A tall equipment bay stands on five pairs of posts. At the top, each pair is tied together, and the tie also carries the edges of the thin roof sheets. Design the tie.

The posts are stainless tube, 50 x 20 mm, with the 20 mm side along the row. The clear distance between the two posts of a pair is 299 mm. Let z = 0 be the posts' tops. The roof sheets lie just above that, with edges folded 20 mm down beside the tie, and want metal to be joined to over that height. Sheets on both sides leave 20 mm for the tie. Some pairs have a thin partition ending under the tie, at z = -20.

While the bay is lowered into place, slings may go round just two ties and carry 80 kg between them. The bay is seen and wiped, in a clean room. 200 a year, five to a machine.

Roof edges, partition and posts leave a space 20 mm wide and 20 mm high, so a 20 mm square tube fills it and gives each of them a flat face to weld to. It is 304 like the posts, sawn square to 299 mm and polished after welding.

The slings set the wall. Two ties with 80 kg take 392 N each. With that at mid-length, and the ends taken as free to turn, the moment is 392 × 299/4 = 29 N m. A 2 mm wall, with the tube's corners rounded, gives a section modulus of 725 mm³ and so 40 MPa, where 304 yields at about 200. A solid bar would be nearly three times as heavy for no use.

There are no holes or threads. The ends are closed by the posts' faces and a weld all round, which must fill the gaps of up to 3 mm that the posts' rounded corners leave at the tie's sides. So no dust or wiping fluid collects inside, and the saw is the only machine it needs.

The model, in CadQuery:

```python
"""Tower tie. Here z = 0 is its underside, 20 mm below the posts' tops."""

import cadquery as cq

TUBE_WALL = 2
TOWER_X0, TOWER_X1, TOWER_TUBE = 949, 1348, (50, 20)


def make_tube(size, wall):
    """A sawn length of rectangular tube."""
    length, w, h = size
    bore = (
        cq.Workplane("XY", origin=(0, wall, wall))
        .box(length, w - 2 * wall, h - 2 * wall, centered=False)
        .edges("|X")
        .fillet(wall / 2)
    )
    return (
        cq.Workplane("XY")
        .box(length, w, h, centered=False)
        .edges("|X")
        .fillet(1.5 * wall)
        .cut(bore)
    )


TOWER_W, TOWER_T = TOWER_TUBE
TOWER_XS = (TOWER_X0, TOWER_X1 - TOWER_W)
TOWER_IN_X = TOWER_X0 + TOWER_W
TOWER_SPAN = TOWER_XS[1] - TOWER_IN_X
size = (TOWER_SPAN, TOWER_T, TOWER_T)

result = make_tube(size, TUBE_WALL)
```
